- A stand where a placement head swaps its vacuum nozzles by itself and drops rejected parts.
- Holds ten spare nozzles, with ten free places for those put down.
- Datum: centre of the footprint on the machine's deck. The head slides nozzles in along x.
- Nozzle: collar 7 mm across and 1 mm thick, its underside 3 mm above the tip. Up to 3 mm across below the collar. It pulls off its holder with 2 N.
- Collars rest 187 mm above the deck.
- A separate 1 mm sheet keeps the collars down. Its underside is at 188.8 mm, with M3 screws at x = 0, y = -50 and 15.
- Two M6 screws come up through the deck at y = ±12.
- A camera lens ends 120 mm away in y. A docked cart ends 51 mm away in x.
- Indoor, dry; 800 a year.

The forces are only 2 N, so position and access shape this part. I mill it from 6061 plate, 35 mm thick, because nests, slots and well can then share one set-up.

The twenty nests form two rows at x = ±13, each open to its own side. At 8.5 mm pitch, the 7.2 mm recesses leave 1.3 mm between them. Each recess is 0.3 mm deep and centres the collar. A 3.4 mm slot lets the nozzle's body in from the side and runs 1 mm deeper than its tip.

A middle rib, 17 mm wide, rises to 188.8 mm and carries the hold-down sheet. Beyond the nests, a well 13 x 30 mm and 20 mm deep takes rejected parts.

The head is 124 mm long. The stem below it is only 44 mm, enough for the two M6 threads.

CAD program (build123d, mm):

```python
"""Nozzle changer. Nests that a nozzle's collar enters from the side, and a well for rejected parts.

x and y start at the footprint's centre; z is the height from the floor, with the deck's top at z = 720.
"""

import math
from build123d import *

DECK_Z = (695.5, 720)
SPINDLES = 20
CAMERA_X, CHANGER_Y, NEST_Z, COMB_Z = 445, 160, 907, 908.8
NESTS, COMB_SCREWS = [(x, -56 + 8.5 * k) for x in (-13, 13) for k in range(SPINDLES // 2)], [(0, -50), (0, 15)]
CHANGER_SCREWS = [(CAMERA_X, CHANGER_Y - 12), (CAMERA_X, CHANGER_Y + 12)]
PITCH = {2: 0.4, 3: 0.5, 4: 0.7, 5: 0.8, 6: 1, 8: 1.25, 16: 2, 20: 2.5}
RIGHT = (1, 0, 0)
FAR = (0, 1, 0)
UP = (0, 0, 1)
DOWN = (0, 0, -1)
CUT = Mode.SUBTRACT
ON_BASE = (Align.CENTER, Align.CENTER, Align.MIN)


def both(half):
    return (-half, half)


def at(axis, level, points):
    """Points of a pattern on the plane square to an axis."""
    return [{"x": (level, u, v), "y": (u, level, v), "z": (u, v, level)}[axis] for u, v in points]


def rectangle(us, vs, r=0):
    return [(us[0], vs[0], r), (us[1], vs[0], r), (us[1], vs[1], r), (us[0], vs[1], r)]


def symmetric(half):
    """An outline from its right half."""
    return [*half, *[(-p[0], *p[1:]) for p in reversed(half)]]


def path(points, closed=True):
    """Lines through corners (u, v), or (u, v, radius) where they are rounded."""
    corners, edges, ends = [Vector(p[0], p[1]) for p in points], [], []
    for k, (corner, point) in enumerate(zip(corners, points)):
        r = point[2] if len(point) > 2 else 0
        if not r:
            ends.append((corner, corner, None))
            continue
        a, b = (corners[k - 1] - corner).normalized(), (corners[(k + 1) % len(corners)] - corner).normalized()
        half = math.acos(a.dot(b)) / 2
        start, end = corner + a * (r / math.tan(half)), corner + b * (r / math.tan(half))
        ends.append((start, end, Edge.make_three_point_arc(start, corner + (a + b).normalized() * (r / math.sin(half) - r), end)))
    for k, (_, end, arc) in enumerate(ends if closed else ends[:-1]):
        following = ends[(k + 1) % len(ends)][0]
        edges += [arc] if arc else []
        edges += [Edge.make_line(end, following)] if (following - end).length > 1e-6 else []
    return Wire(edges)


def prism(axis, points, span, mode=Mode.ADD):
    """An outline extruded along an axis."""
    plane = {"x": Plane.YZ.offset(span[0]), "y": Plane.XZ.offset(-span[0]), "z": Plane.XY.offset(span[0])}[axis]
    extrude(plane * Face(path(points)), span[1] - span[0], dir={"x": RIGHT, "y": FAR, "z": UP}[axis], mode=mode)


def block(xs, ys, zs, mode=Mode.ADD):
    prism("z", rectangle(xs, ys), zs, mode)


def rods(points, way, d, length, mode=Mode.ADD):
    with Locations(*[Plane(p, z_dir=way).location for p in points]):
        Cylinder(d / 2, length, align=ON_BASE, mode=mode)


def holes(points, way, d, depth):
    rods(points, way, d, depth, CUT)


def tapped(points, way, m, depth, blind=True):
    holes(points, way, m, depth)
    if blind:
        holes(points, way, m - PITCH[m], depth + 2 * PITCH[m])


def nest_slots(width, zs):
    for x, y in NESTS:
        ends = sorted((x - math.copysign(width / 2, x), 2 * x))
        prism("z", rectangle(ends, (y - width / 2, y + width / 2), width / 2), zs, CUT)


with BuildPart() as part:
    prism("x", symmetric([(22, DECK_Z[1]), (22, 878, 12), (62, 878), (62, COMB_Z)]), both(17.5))
    for xs in ((-17.5, -8.5), (8.5, 17.5)):
        block(xs, both(62), (NEST_Z + 0.3, COMB_Z), CUT)
    holes(at("z", NEST_Z, NESTS), UP, 7.2, 1)
    nest_slots(3.4, (NEST_Z - 4, COMB_Z))
    prism("z", rectangle(both(6.5), (29, 59), 6), (COMB_Z - 20, COMB_Z), CUT)
    tapped(at("z", COMB_Z, COMB_SCREWS), DOWN, 3, 7)
    tapped([(0, y - CHANGER_Y, DECK_Z[1]) for _, y in CHANGER_SCREWS], UP, 6, 13)

result = part.part
```
